A robot's hollow column stands on a table, and this plate closes its open underside, to keep fingers and dirt away from the motor leads inside. Measured from the shoulder axis, the plate lies in a recess 4 mm deep that is 67 mm in radius with a flat front at y -63, then ±55 mm wide back to y 159, with corners of 20 mm in front and 9 mm at the back, and hollow rounds of 10 mm where the circle meets the straight sides; the opening to be covered is 11 mm smaller all round, 6.5 mm at the back, and the ledge between them has M4 threads at (±61.5, 0) and (±49.5, 130). Nothing may stand out below the foot, the plate carries no load, the hall is dry, and 400 are needed a year.

The plate only has to cover a hole, so sheet is enough: 5052-H32 aluminium, cut by laser with its four holes in the same run and no further machining.

The recess's depth sets the thickness. A button-head M4 screw is 2.2 mm high; on a 1.5 mm plate it ends 0.3 mm inside the 4 mm recess. On 2 mm sheet it would stand 0.2 mm out and the foot would rock on the table.

The outline follows the recess with 0.5 mm of play all round, which leaves a lap of 10.5 mm on the ledge at the sides and 6 mm at the back. The four 4.5 mm holes then keep 2.75 mm of metal to the edge.

CAD program (CadQuery, mm):

```python
"""Floor plate."""

import math
import cadquery as cq

CLEARANCE = {3: 3.4, 4: 4.5, 5: 5.5, 6: 6.6}


def both(*points):
    return [(side * x, y) for x, y in points for side in (1, -1)]


COLUMN_R = 72
COLUMN_FLAT = 68
COLUMN_HALF = 60
COLUMN_BACK = 164
FLOOR_INSET, FLOOR_T = 5, 1.5
FLOOR_SCREWS = both((61.5, 0), (49.5, 130))

play = 0.5
inset = FLOOR_INSET + play
corner = 9 - play

r = COLUMN_R - inset
half = COLUMN_HALF - inset
back = COLUMN_BACK - inset
front = inset - COLUMN_FLAT
front_x = math.sqrt(r**2 - front**2)  # where the round meets the front flat
side_y = math.sqrt(r**2 - half**2)  # where the round meets the straight sides

plate = (
    cq.Workplane("XY")
    .moveTo(-front_x, front)
    .lineTo(front_x, front)
    .threePointArc((r, 0), (half, side_y))
    .lineTo(half, back)
    .lineTo(-half, back)
    .lineTo(-half, side_y)
    .threePointArc((-r, 0), (-front_x, front))
    .close()
    .extrude(FLOOR_T)
)
plate = plate.edges("|Z").edges(">>Y[1]").fillet(10)
plate = plate.edges("|Z").edges(">Y").fillet(corner)
plate = plate.edges("|Z").edges("<Y").fillet(20)

screw_holes = (
    cq.Workplane("XY")
    .pushPoints(FLOOR_SCREWS)
    .circle(CLEARANCE[4] / 2)
    .extrude(FLOOR_T)
)

result = plate.cut(screw_holes)
```
